A battery pack has to stay put on a plastic floor inside a window robot, which hangs on vertical glass and may be knocked about when carried.

The pack weighs 80 g. Its base is 29.5 x 56 mm, but the long edges are rounded by 7.2 mm and the ends by 1 mm, so the flat part is 15.1 x 54 mm. The floor is flat ABS. Fences on three sides stop the pack sliding far. There is 1 mm of height to spare under it. The pack's sleeve is a thin plastic film that must not be pierced. Temperatures reach about 55 °C. It is fitted by hand, 60,000 times a year.

Double-sided foam tape holds the pack without a screw or strap near the cells, and it evens out the soft sleeve. I cut it on a steel-rule die to 14 x 40 mm, 0.6 mm thick.

The width stays inside the 15.1 mm flat, because tape under the rounded edges would only touch on one side. On vertical glass the pack pulls with 0.8 N over 560 mm², or 1.4 kPa of shear, which is little for such tape. Knocks along the floor are shared with the fences on three sides; on the fourth the tape works alone. Corners rounded by 1 mm are less likely to lift when the liner is peeled off.

CAD program (CadQuery, mm):

```python
"""Battery tape."""

import cadquery as cq

TAPE = (14, 40, 1)
TAPE_T = 0.6

length, width, corner = TAPE

result = (
    cq.Workplane("XY")
    .box(length, width, TAPE_T, centered=(True, True, False))
    .edges("|Z")
    .fillet(corner)
)
```
